- Job: ties two corner posts of a climate cabinet together. Two rails lie at floor level, front and back; a third closes the front above the chamber.
- Posts: 80 mm wide, 1,360 mm apart face to face. Each has a T-slot 8.2 mm wide, its middle 20 mm from the post's outer face and in line with the rail's middle.
- From the left post's face, floor cross members 40 mm wide meet the rail's inner side at 540 and 1,050 mm.
- A floor sheet lies on its top. A front panel is held by M6 screws at 55, 680 and 1,305 mm, at the rail's middle height.
- The third rail takes the edge of a 6 mm panel, at least 11 mm deep, in its top.
- Load: 82 N spread along the rail, from 200 Pa on the front panel. When the cabinet is lifted, a balance stand of about 170 kg hangs partly on the cross member at 540 mm, which puts 410 N downward on the front rail there.
- Indoors, dry; the integrator may add fittings anywhere.
- 36 a year.

Most of what meets this rail wants a slot: screws at several places, cross members, a panel edge, and fittings nobody knows yet. A 40 × 40 mm slotted aluminium profile offers one on all four sides, 8.2 mm wide at the mouth and 12.2 mm deep, so the 6 mm panel goes in by its 11 mm. The spread 82 N is light work for this section. Lifting asks more: 410 N at 540 mm makes a moment of 410 × 540 × 820 / 1,360 = 133,000 Nmm. On a section modulus of about 5,700 mm³ that is 23 N/mm², where 6063-T6 yields at 170 or more, and the rail sags about 2.5 mm. It bears that too.

The bar is sawn square to 1,360 mm, since its ends bear on the posts. Welding would distort the frame and need a fixture, so each end takes a hidden connector. A cross hole of 12 mm, 28.5 mm deep and 25 mm from the end, holds its barrel; an anchor runs from there along the core into the post's slot. Both holes are drilled from the same face, so the bar needn't be turned over. Anodising finishes it.

The model, in OpenSCAD:

```openscad
// Long rail. It stands on its left end, z = 0; +y is its inner side, from which the connectors go in.

$fn = 96;

WIDTH = 1520;
CELL = 40;  // slotted profile, series 40 with slot 8
POST = 80;
HALF = CELL / 2;
SLOT = 8.2;
LIP = 4.3;
SLOT_ROOM = 20;
SLOT_DEPTH = 12.2;
CORE = 6.8;
BARREL_D = 12;
BARREL_AT = 25;
BARREL_DEPTH = 28.5;
DRILL_POINT = 0.3;
LENGTH = WIDTH - 2 * POST;
CORNER_R = 3;
CORNER_ROOM = 5;
eps = 0.1;

// A T-slot in the +y face of a cell.
module slot_outline() {
    half = [
        [SLOT / 2, HALF + 1],
        [SLOT / 2, HALF - LIP],
        [SLOT_ROOM / 2, HALF - LIP],
        [SLOT_ROOM / 2, HALF - 8],
        [5.8, HALF - SLOT_DEPTH]
    ];
    polygon(concat(
        [for (p = half) [-p[0], p[1]]],
        [for (i = [len(half) - 1 : -1 : 0]) half[i]]
    ));
}

module profile_section() {
    difference() {
        offset(r = CORNER_R)
            square(CELL - 2 * CORNER_R, center = true);
        for (angle = [0, 90, 180, 270])
            rotate(angle) slot_outline();
        circle(d = CORE);
        for (x = [-1, 1], y = [-1, 1])
            translate([x * (CELL - 10) / 2, y * (CELL - 10) / 2])
                square(CORNER_ROOM, center = true);
    }
}

// A connector's cross hole with its drill point, going down from z = 0.
module barrel_hole() {
    rotate_extrude()
        polygon([
            [0, -BARREL_DEPTH - DRILL_POINT * BARREL_D],
            [BARREL_D / 2, -BARREL_DEPTH],
            [BARREL_D / 2, eps],
            [0, eps]
        ]);
}

// A length of slotted profile along z.
difference() {
    linear_extrude(height = LENGTH) profile_section();
    for (z = [BARREL_AT, LENGTH - BARREL_AT])
        translate([0, HALF, z])
            rotate([-90, 0, 0])
                barrel_hole();
}
```
